Behind a service robot's body, two driven tyres rise beside its batteries. Design the guard that keeps clothes and fingers off the tyres from above, behind and outside. Measure back from the body's rear face, sideways from the centreline and up from the floor plate.

- Tyres: 200 in diameter, from 166 to 206 on each side, axle 100 back, tops 40 up.
- Four M4 standoffs, 50 high: 140 each side, at 22 and 205 back.
- The battery tray fills 84 each side, from 26 to 214 back, and must lift out with the guard in place.
- A battery cover, 94 each side and reaching 223 back, closes over the opening from above.
- The floor plate ends 238 back, and from 10 back on it is only 162 wide each side; the deck above is 240 wide each side.
- Indoor use, with knocks from feet and a resting hand.
- Quantity: five a year.

I fold it from 1.5 mm 5052 sheet: a flat top with a wall down each side and one across the back. The folds stiffen the top, and a laser and a press brake need no tool of their own for five pieces. Black powder coating finishes it.

On the 50 mm standoffs its underside clears the tyres by 10 mm. The side walls stand at 230 outside, so their inner faces pass the tyres with 22.5 mm, which they can give under a foot. Where the floor plate lies below them, the walls end 0.5 mm above it, so the hood rests on its standoffs and not on its edges.

Walls that all ended at that level would leave the lower 160 mm of each tyre open to clothes and fingers from outside and behind. So the side walls reach 120 mm lower from 12 back on, beside the plate, and turn in behind the tyres as far as 165 from the centreline. These returns lie inside the rear wall, and two rivets on each side draw them against it. The returns are folded first and the side walls last.

Even so, the sheet leaves each tyre's lowest 40 mm open, and its foremost 12 mm under the floor plate's edge. Brush strips with bristles 40 long, outside along the lower edges and up the side walls' lower front edges, cover both; they give way at door sills. The lower ones are riveted on. The front ones reach under the floor plate, so they are screwed to clinched M4 nuts once the hood is in place, and come off before it is lifted. With their fasteners the strips may stand out 8 mm at most, to stay under the deck's edge and clear of the rear bumper.

The middle is cut out 172 mm wide and open toward the body. The tray passes with 2 mm on each side, and the battery cover laps the edge by 7 or 8 mm. Behind the opening only a narrow strip of the top remains; the rear wall folded from it makes it stiff. Four 4.5 mm holes take the screws.

CAD program (build123d, mm):

```python
"""Wheel hood, drawn upside down: the top's upper face lies on z = 0 and the walls rise from it. y runs back, and the body's rear face is at y = 240."""

from build123d import *

Z = Vector(0, 0, 1)
CUT = Mode.SUBTRACT
SIDES = (1, -1)
CLEAR = {1.6: 1.8, 3: 3.4, 4: 4.5, 5: 5.5, 6: 6.6, 8: 9, 12: 12.5}
BACK = 240
SKIN = 1.5
SKIN_BEND = 2
HOOD_HALF, HOOD_BACK, HOOD_POST = 230, 468, 50
SKIRT_FROM, SKIRT_DROP, SKIRT_IN = BACK + 12, 120, 165  # beside the floor plate the side walls reach lower, and turn in behind the tyres
RIVET_HOLE, NUT_HOLE = 3.3, 5.4  # for 3.2 mm rivets and clinched M4 nuts
HOOD_POSTS = [(s * 140, y) for s in SIDES for y in (262, 445)]
BATTERY = (77, 181, 167)
BATTERY_GAP = 7
BATTERY_Y = 360


def slab(x0, x1, y0, y1, z0, z1, radius=0, mode=Mode.ADD):
    """A block, with its upright edges rounded."""
    with BuildSketch(Plane.XY.offset(min(z0, z1))) as outline:
        with Locations(((x0 + x1) / 2, (y0 + y1) / 2)):
            RectangleRounded(abs(x1 - x0), abs(y1 - y0), radius) if radius else Rectangle(abs(x1 - x0), abs(y1 - y0))
    extrude(outline.sketch, abs(z1 - z0), mode=mode)


def outline(points, radius=0, plane=Plane.XY):
    """A polygon with rounded corners, as a sketch."""
    with BuildSketch() as sketch:
        Polygon(*points, align=None)
        if radius:
            fillet(sketch.vertices(), radius)
    return plane * sketch.sketch


def prism(points, start, end, radius=0, plane=Plane.XY, mode=Mode.ADD):
    extrude(outline(points, radius, plane.offset(start)), end - start, dir=plane.z_dir, mode=mode)


def cut_round(points, d, z0=-1, z1=30):
    with Locations(*[(x, y, (z0 + z1) / 2) for x, y in points]):
        Cylinder(d / 2, z1 - z0, mode=CUT)


def fold(start, end, height, t=SKIN, radius=SKIN_BEND):
    """A flange that rises from the edge start-end of a sheet on z = 0; the sheet lies left of that edge."""
    along = Vector(end) - Vector(start)
    plane = Plane(Vector(start), x_dir=along.normalized().cross(Z), z_dir=-along)
    with BuildSketch() as section:
        with Locations((0, radius + t)):
            Circle(radius + t)
            Circle(radius, mode=CUT)
        Rectangle(radius + t, radius + t, align=Align.MIN, mode=Mode.INTERSECT)
        with Locations((radius, radius + t)):
            Rectangle(t, height - radius - t, align=Align.MIN)
    extrude(plane * section.sketch, along.length, dir=along.normalized())


def tray(x0, x1, y0, y1, height, sides="SENW", gap=2, t=SKIN):
    """The base and the folds of a tray with these outside sizes; gap keeps each flange short of a corner."""
    bend = t + SKIN_BEND
    x0, x1, y0, y1 = x0 + bend * ("W" in sides), x1 - bend * ("E" in sides), y0 + bend * ("S" in sides), y1 - bend * ("N" in sides)
    w, e, s, n = (gap * (k in sides) for k in "WESN")
    edges = {"S": ((x0 + w, y0), (x1 - e, y0)), "E": ((x1, y0 + s), (x1, y1 - n)), "N": ((x1 - e, y1), (x0 + w, y1)), "W": ((x0, y1 - n), (x0, y0 + s))}
    base = [p for k in "SENW" for p in edges[k]]
    return [p for k, p in enumerate(base) if p != base[k - 1]], [(*edges[k], height) for k in sides]


def folded(base, folds, t=SKIN):
    prism(base, 0, t)
    for start, end, height in folds:
        fold(start, end, height, t)


CORNER = SKIN + SKIN_BEND
TRAY_X, TRAY_Y = BATTERY[0] + BATTERY_GAP / 2 + CORNER, BATTERY[1] / 2 + CORNER
HOOD_BASE, HOOD_FOLDS = tray(-HOOD_HALF, HOOD_HALF, BACK + 0.5, HOOD_BACK, HOOD_POST + SKIN - 0.5, "ENW")
SKIRT_TOP, SKIRT_LOW, SKIRT_BACK = 8, HOOD_POST + SKIN - 0.5 + SKIRT_DROP, HOOD_BACK - CORNER - 2
SKIRT_BASE = [(SKIRT_FROM, SKIRT_TOP), (SKIRT_BACK, SKIRT_TOP), (SKIRT_BACK, SKIRT_LOW), (SKIRT_FROM, SKIRT_LOW)]
BRUSH_Z = SKIRT_LOW - 10

with BuildPart() as skirt:  # the lower part of a side wall with its return, laid flat: x runs back and y down the wall
    folded(SKIRT_BASE, [(SKIRT_BASE[1], SKIRT_BASE[2], HOOD_HALF - SKIRT_IN)])
    cut_round([(y, BRUSH_Z) for y in (280, 360, 440)], RIVET_HOLE)
    cut_round([(SKIRT_FROM + 10, z) for z in (75, 135)], NUT_HOLE)  # for the front brush strip

with BuildPart() as hood:
    folded(HOOD_BASE, HOOD_FOLDS)
    side_skirt = Plane.YZ.offset(-HOOD_HALF) * skirt.part
    add(side_skirt)
    mirror(side_skirt, about=Plane.YZ)
    slab(-TRAY_X - 2, TRAY_X + 2, BACK - 9, BATTERY_Y + TRAY_Y + 2, 0, SKIN, 3, CUT)
    cut_round(HOOD_POSTS, CLEAR[4])
    with Locations(*[(s * x, HOOD_BACK, z) for s in SIDES for x in (180, 215) for z in (30, BRUSH_Z)]):  # rivets of the corners and of the rear brush strips
        Cylinder(RIVET_HOLE / 2, 10, rotation=(90, 0, 0), mode=CUT)

result = hood.part
```
